A belt tensioner's arm needs a torsion spring. It works between a fixed cup and the arm, which swings 38° clockwise from its free stop.

Torque: about 27 Nm at mid travel and at least 12 Nm at the free stop. At the far stop it must exceed 33 Nm, so that belt peaks don't reach it. It must also push arm and cup apart with 200 to 350 N.

Heights are from the engine face, angles anticlockwise. The cup's abutment is at 0° and faces anticlockwise; the arm's is at 180° when free and faces clockwise. Both span radius 19 to 29. The cup's floor can go down to height 4, and the arm's ceiling is at 48. The arm's hub has radius 18.2. At 90°, a pad and a damping shoe support the coil at radius 27, and the lugs beside the shoe start at radius 28. Seats will be cut to suit the wire.

Engine firing reaches 275 Hz, and the bay 120 °C. Quantity: 150,000 a year.

The abutments push the wire's ends toward each other, which opens the coil, so plain butted ends do and no hooks are needed. Flat wire, 5 mm radially by 8 axially, packs the stiffness into the height. With about 3.1 of its 3.5 coils working, it gives 0.62 Nm a degree. Wound 24° at assembly, that is 15 Nm at the free stop, 27 at mid travel and 38 at the far stop.

The stress there is 38,000/33.3 = 1,140 MPa, so the spring steel is coiled soft, then hardened and tempered, which also removes the coiling stress. A coat of paint keeps rust off.

The mean radius of 24.5 mm puts the outside at 27, on its supports. Opening adds about 0.8 mm, within the 1 mm to the lugs. A pitch of 9.8 mm leaves 1.8 mm between coils. The fitted height is 42.3 mm and the free height 47.3, for about 270 N of push. I estimate its resonance at 280 Hz or more; that margin needs a test.

CAD program (FreeCAD, mm):

```python
"""Spring. Heights count from the underside of its lower end, 4.5 mm above the engine face."""

import math

import FreeCAD as App
import Part
from FreeCAD import Vector

WIRE_W, WIRE_H, WIRE_EDGE = 5, 8, 0.5  # radial, axial, corner radius
COIL_R = 24.5
COILS = 3.5
PITCH = 9.8

# Drawn as fitted: opened by 24 degrees and squeezed from a free height of 47.3 mm
coil = Part.makeHelix(PITCH, COILS * PITCH, COIL_R)
coil.translate(Vector(0, 0, WIRE_H / 2))

x, z, r = WIRE_W / 2, WIRE_H / 2, WIRE_EDGE
m = r * (1 - math.sqrt(0.5))  # inset of the middle of a corner arc
outline = [
    (-x + r, -z), (x - r, -z), (x - m, -z + m),
    (x, -z + r), (x, z - r), (x - m, z - m),
    (x - r, z), (-x + r, z), (-x + m, z - m),
    (-x, z - r), (-x, -z + r), (-x + m, -z + m),
]
points = [Vector(COIL_R + px, 0, WIRE_H / 2 + pz) for px, pz in outline]
points.append(points[0])

edges = []
for i in range(0, 12, 3):
    start, end, middle, after = points[i:i + 4]
    edges.append(Part.LineSegment(start, end).toShape())
    edges.append(Part.Arc(end, middle, after).toShape())
wire_section = Part.Wire(edges)

spring = Part.Wire(coil).makePipeShell([wire_section], True, True)  # solid, Frenet

result = spring
Part.show(result)
```
